Body of an air-switched 5/2 valve; 100,000 a year; 163 g for the whole valve. Datum: underside centre, x lengthwise, z up.
- Spool: 10 mm bore at z 17.5, moving ±2. Mid-stroke: 10.3 mm switching seals at x ±3.3, ±14.4; end seals ±22.7; 1.5 mm guide rings ±25.1.
- Ports, 6.5 mm studs: below, G1/4 supply x 0, G1/8 exhausts x ±18; above, G1/4 working ports x ±10.5.
- Mounting: M4 across at x ±10, z 7; M3 upright at (19, -8.5), (-19, 8.5).
- Caps, 22 x 35, meet x ±25, hollow round the bore: 14.5 wide, 4.3 deep at -x; 19 wide at +x. M2.5 screws (y, z): -x (7.5, 30.8), (-7.5, 4.2); +x mirrored in y. 2.85 mm dowels, 2 long: -x (8, 3); +x (8, 32), (-8, 3).
- Supply air to the -x cap at y -7.5, z 30.5.
- Pilot piston stops at x 28.5.
- Proof 12 bar.

The guide rings reach x ±27.85, past the cap joints. So a 13 mm boss, 3.5 long, carries the bore into each cap, and the +x boss also stops the piston.

I saw the 22 x 35 section from extruded aluminium, which keeps the valve light, then bore, mill and drill it. Five ring chambers leave four seats. Each has a 10° ramp where its seal enters, starting at x ±3.3 and ±14.4, so all four seals touch together at mid-stroke.

The G1/4 ports have 7.2 mm of full thread for the studs. Return air rises from the supply chamber, crosses behind a ball plug and runs to the -x cap. I shift the working ports 1.5 mm to opposite sides, which leaves 1.4 mm between this passage and the nearer thread; on the centreline they would meet.

The exhaust chambers are milled to 15.4 mm with flats, to keep 0.8 mm below the working ports and 0.9 mm beside the M3 holes.

The part in build123d (millimetres):

```python
"""Body."""

from math import copysign, radians, tan
from build123d import *

WIDTH, HEIGHT, CORNER_R = 22, 35, 1
AXIS_Z = HEIGHT / 2
G14 = (13.16, 1.337, 11.8, 9.2)  # G1/4, 7.2 of full thread
G18 = (9.73, 0.907, 8.8, 9.8)  # G1/8
PORT_DEPTH = 11.2
PORT_CHAMFER, WORK_X, WORK_Y = 0.2, 10.5, 1.5
EXHAUST_X = 18
BODY_L = 50
END_X = BODY_L / 2
BORE, BOSS_D, BOSS_L, BOSS_EDGE = 10, 13, 3.5, 0.3  # a boss at each end carries the bore on into the cap
MOUTH_X = END_X + BOSS_L
INNER_SEAL = 3.3
OUTER_SEAL = 14.4
FLARE, RAMP, LEAD = 0.3, 0.9, 0.5
RAMP_R = BORE / 2 + RAMP * tan(radians(10))
SWITCH_LEAD = ((0, RAMP_R + FLARE), (FLARE, RAMP_R), (FLARE + RAMP, BORE / 2))
PLAIN_LEAD = ((0, BORE / 2 + LEAD * tan(radians(30))), (LEAD, BORE / 2))
CHAMBER_D, RELIEF_D = 14, 2 * (RAMP_R + FLARE)
INLET_TO, WORK_FROM, WORK_TO, EXHAUST_FROM, EXHAUST_TO = INNER_SEAL - FLARE, 7, 11, OUTER_SEAL + FLARE, 19
CHAMBERS = {
    "R": (RELIEF_D, -EXHAUST_TO, PLAIN_LEAD, -EXHAUST_FROM, SWITCH_LEAD),
    "A": (CHAMBER_D, -WORK_TO, PLAIN_LEAD, -WORK_FROM, PLAIN_LEAD),
    "P": (CHAMBER_D, -INLET_TO, SWITCH_LEAD, INLET_TO, SWITCH_LEAD),
    "B": (CHAMBER_D, WORK_FROM, PLAIN_LEAD, WORK_TO, PLAIN_LEAD),
    "S": (RELIEF_D, EXHAUST_FROM, SWITCH_LEAD, EXHAUST_TO, PLAIN_LEAD),
}
EXHAUST_R, EXHAUST_TOP, EXHAUST_SIDE, EXHAUST_CORNER = 7.7, 5.5, 6, 5
PORTS = {
    "A": (HEIGHT, G14, (-WORK_X, WORK_Y)),
    "B": (HEIGHT, G14, (WORK_X, -WORK_Y)),
    "P": (0, G14, (0, 0)),
    "R": (0, G18, (-EXHAUST_X, 0)),
    "S": (0, G18, (EXHAUST_X, 0)),
}
WINDOW_W, WINDOW_L, WINDOW_DEPTH, WINDOW_X = WORK_TO - WORK_FROM, 11, 14, (WORK_FROM + WORK_TO) / 2
WINDOWS = ((-WINDOW_X, WORK_Y, HEIGHT), (WINDOW_X, -WORK_Y, HEIGHT), (0, 0, 0))
SIDE_HOLE, SIDE_X, SIDE_Z = 4.3, 10, 7  # for M4 wall screws
MOUNT_HOLE, MOUNT_X, MOUNT_Y, NOTCH_W = 3.2, 19, 8.5, 6  # for M3 manifold screws
NOTCH_DEPTH = 2.5
MOUNTS = ((MOUNT_X, -MOUNT_Y), (-MOUNT_X, MOUNT_Y))
BALL_SEAT = 2.45
BALL_MOUTH = 3.1
AIR_Z = 30.5
BALL_SEAT_L, CROSS_D = 2, 2  # the step between them stops the ball
RISER_D, RISER_TOP = 3, 32  # return air, up from chamber P
PASSAGE_D, PASSAGE_Y, PASSAGE_L = 2.1, -7.5, 24.5  # return air, along to the cover
SCREW_D = 2.5
SCREW_CORE = 2.05
SCREW_Y = 7.5
SCREW_Z = 13.3
SCREWS = ((-SCREW_Y, SCREW_Z), (SCREW_Y, -SCREW_Z))
TAP_DEPTH, TAP_DRILLED = 5.4, 6.2
DOWEL_HOLE = 3
DOWEL_DRILLED = 2.5
DOWEL_Y = 8
DOWEL_Z = 14.5
HOUSING_DOWELS = ((DOWEL_Y, DOWEL_Z), (-DOWEL_Y, -DOWEL_Z))  # they take the torque of the pilot fitting
COVER_DOWELS = HOUSING_DOWELS[1:]  # only one, so that the cover goes on one way round
PILOT_END = Plane((END_X, 0, AXIS_Z), x_dir=(0, 1, 0), z_dir=(1, 0, 0))
COVER_END = Plane((-END_X, 0, AXIS_Z), x_dir=(0, -1, 0), z_dir=(-1, 0, 0))
FRONT = Plane.XZ.offset(WIDTH / 2)
ON_BASE = (Align.CENTER, Align.CENTER, Align.MIN)


def port(thread):
    """Cuts a G port to ISO 228 at the current location."""
    major, _, core, depth = thread
    CounterSinkHole(major / 2, major / 2 + PORT_CHAMFER, depth, 90)
    Hole(core / 2, PORT_DEPTH)


def drill(d, depth):
    """A drilled hole with its 118 degree point, from z = 0 downward."""
    with BuildPart() as hole:
        with BuildSketch(Plane.XZ):
            Polygon((0, 0), (0, -depth - d / 2 / tan(radians(59))), (d / 2, -depth), (d / 2, 0), align=None)
        revolve(axis=Axis.Z)
    return hole.part


def exhaust_outline():
    """Chamber R or S, as seen from the nearer end."""
    with BuildSketch() as chamber:
        Circle(EXHAUST_R)
        with Locations((-EXHAUST_SIDE, EXHAUST_TOP)):
            RectangleRounded(WIDTH, WIDTH, EXHAUST_CORNER, align=(Align.MIN, Align.MAX), mode=Mode.INTERSECT)
        fillet([chamber.vertices().sort_by(Axis.Y)[0], chamber.vertices().group_by(Axis.Y)[-1].sort_by(Axis.X)[-1]], EXHAUST_CORNER)
    return chamber.sketch


tap_hole, dowel_hole, passage = drill(SCREW_CORE, TAP_DRILLED), drill(DOWEL_HOLE, DOWEL_DRILLED), drill(PASSAGE_D, PASSAGE_L)
riser, cross_hole, ball_seat = drill(RISER_D, RISER_TOP), drill(CROSS_D, WIDTH / 2), drill(BALL_SEAT, BALL_SEAT_L)
exhaust = exhaust_outline()
with BuildPart() as body:
    with BuildSketch(COVER_END):
        RectangleRounded(WIDTH, HEIGHT, CORNER_R)
    extrude(amount=-BODY_L)
    with Locations(COVER_END, PILOT_END):
        Cylinder(BOSS_D / 2, BOSS_L, align=ON_BASE)
    ends = body.edges().group_by(Axis.X)
    chamfer(ends[0] + ends[-1], BOSS_EDGE)

    # Spool bore with five ring chambers
    wall = [(run - MOUTH_X, r) for run, r in PLAIN_LEAD]
    for d, left, left_lead, right, right_lead in CHAMBERS.values():
        wall += [*[(left - run, r) for run, r in left_lead[::-1]], (left, d / 2), (right, d / 2), *[(right + run, r) for run, r in right_lead]]
    wall += [(MOUTH_X - run, r) for run, r in PLAIN_LEAD[::-1]]
    with BuildSketch(Plane.XY.offset(AXIS_Z)):
        Polygon((-MOUTH_X, 0), *dict.fromkeys(wall), (MOUTH_X, 0), align=None)
    revolve(axis=Axis((0, 0, AXIS_Z), (1, 0, 0)), mode=Mode.SUBTRACT)
    for end in (COVER_END, PILOT_END):
        with BuildSketch(end.offset(EXHAUST_FROM - END_X)):
            add(exhaust)
        extrude(amount=EXHAUST_TO - EXHAUST_FROM, dir=end.z_dir, mode=Mode.SUBTRACT)

    # G1/4 and G1/8 ports; the G1/4 ones have a window to their chamber
    for z, thread, place in PORTS.values():
        with Locations(Plane((*place, z), z_dir=(0, 0, z - AXIS_Z))):
            port(thread)
    for x, y, z in WINDOWS:
        with BuildSketch(Plane((x, y, z), x_dir=(0, 1, 0), z_dir=(0, 0, z - AXIS_Z))):
            SlotOverall(WINDOW_L, WINDOW_W)
        extrude(amount=-WINDOW_DEPTH, mode=Mode.SUBTRACT)

    # Mounting holes; the upright ones have counterbores that open to the side
    with Locations(FRONT), Locations((-SIDE_X, SIDE_Z), (SIDE_X, SIDE_Z)):
        Hole(SIDE_HOLE / 2)
    with Locations(Plane.XY.offset(HEIGHT)), Locations(*MOUNTS):
        Hole(MOUNT_HOLE / 2)
    with BuildSketch(Plane.XY.offset(HEIGHT)):
        for x, y in MOUNTS:
            SlotCenterPoint((x, copysign(WIDTH / 2, y)), (x, y), NOTCH_W)
    extrude(amount=-NOTCH_DEPTH, mode=Mode.SUBTRACT)

    # Return air: riser, cross hole behind the ball, passage to the cover
    add(riser, rotation=(180, 0, 0), mode=Mode.SUBTRACT)
    with Locations(FRONT), Locations((0, AIR_Z)):
        add([cross_hole, ball_seat], mode=Mode.SUBTRACT)
        CounterSinkHole(BALL_SEAT / 2, BALL_MOUTH / 2, BALL_SEAT_L, 90)
    with Locations(COVER_END), Locations((-PASSAGE_Y, AIR_Z - AXIS_Z)):
        add(passage, mode=Mode.SUBTRACT)

    # Screw and dowel holes for the caps; beyond the screws' tips the upper threads open into the manifold holes
    for end, dowels in ((COVER_END, COVER_DOWELS), (PILOT_END, HOUSING_DOWELS)):
        with Locations(end), Locations(*SCREWS):
            Hole(SCREW_D / 2, TAP_DEPTH)
            add(tap_hole, mode=Mode.SUBTRACT)
        with Locations(end), Locations(*dowels):
            add(dowel_hole, mode=Mode.SUBTRACT)

result = body.part
```
